A rocking beam on a mobile robot hangs between two fixed 10 mm steel plates, 41 mm apart, both reamed to 30 H7. This part is the axle it rocks on, 3 degrees each way, in two PTFE-lined bushes of 30 mm bore and 16 mm length, centred 24 mm apart midway between the plates. It carries 7 kN across and a twist of 200 N m when the wheel hits a step. Taking the outer plate's outer face as zero, the inner plate's inner face is at 61 mm; only that side can be reached for fitting and removal. A 4 mm keeper plate lies on that face, with its lower edge 10.5 mm above the axis. Dust and years of small movements are to be expected. Yearly need: 400.

The bushes need a hard, smooth journal, so the pin is turned from 42CrMo4, induction hardened where they run, and ground to 29.96 mm.

Strength is ample. Each plate carries 3.5 kN from the load and 200 / 0.051 = 3.9 kN from the twist. At 13.5 mm from the nearer bush's centre that is 100 N m, or 38 MPa in a 30 mm bar.

It is 71 mm long: flush with the outer plate and 10 mm proud of the inner one. There a slot, 4.2 mm wide and 5 deep, starts level with the plate's face. The 4 mm keeper drops into it and stops the pin from both sliding and turning, so it needs no head or circlip outside.

An M8 thread, 16 mm deep in the inner end, takes a puller, since nobody can knock the pin out from the far side. A 1.5 mm chamfer leads the other end through the bushes.

CAD program (CadQuery, mm):

```python
"""Pivot pin."""

import math
import cadquery as cq

WEB_T = 10
BEAM_PLAY = 0.5
PIVOT_D = 30
BUSH_FLANGE_T = 2
BOSS_L = 36
FORK_GAP = BOSS_L + 2 * (BUSH_FLANGE_T + BEAM_PLAY)
PIN_L = FORK_GAP + 2 * WEB_T + 10
PIN_SLOT = 4.2
PIN_SLOT_DEPTH = 5
PIN_TAP = 16
RUNNING = 0.04
PITCH = {3: 0.5, 4: 0.7, 5: 0.8, 6: 1, 8: 1.25, 10: 1.5}
TAP_DRILL = {3: 2.5, 4: 3.3, 5: 4.2, 6: 5, 8: 6.8, 10: 8.5}
DRILL_POINT = 140


def pilot_depth(d, depth):
    return depth + 3 * PITCH[d]


def tapped(d, depth):
    """A blind tapped hole, down from the origin."""
    r = TAP_DRILL[d] / 2
    full, point = pilot_depth(d, depth), r / math.tan(math.radians(DRILL_POINT / 2))
    return (
        cq.Workplane("XZ")
        .polyline([(0, -full - point), (r, -full), (r, -depth), (d / 2, -depth), (d / 2, 0), (0, 0)])
        .close()
        .revolve(360, (0, 0), (0, 1))
    )


PIN_SLOT_Z, PIN_SLOT_R = 2 * WEB_T + FORK_GAP, 0.5

pin = (
    cq.Workplane("XY")
    .circle((PIVOT_D - RUNNING) / 2)
    .extrude(PIN_L)
    .faces("<Z").edges().chamfer(1.5)
    .faces(">Z").edges().chamfer(1)
)

# for the keeper
slot = (
    cq.Workplane("XY")
    .box(2 * PIN_SLOT_DEPTH, 2 * PIVOT_D, PIN_SLOT)
    .edges("|Y").fillet(PIN_SLOT_R)
    .translate((PIVOT_D / 2, 0, PIN_SLOT_Z + PIN_SLOT / 2))
)
pin = pin.cut(slot)

pin = pin.cut(tapped(8, PIN_TAP).translate((0, 0, PIN_L)))  # for a puller

result = pin
```
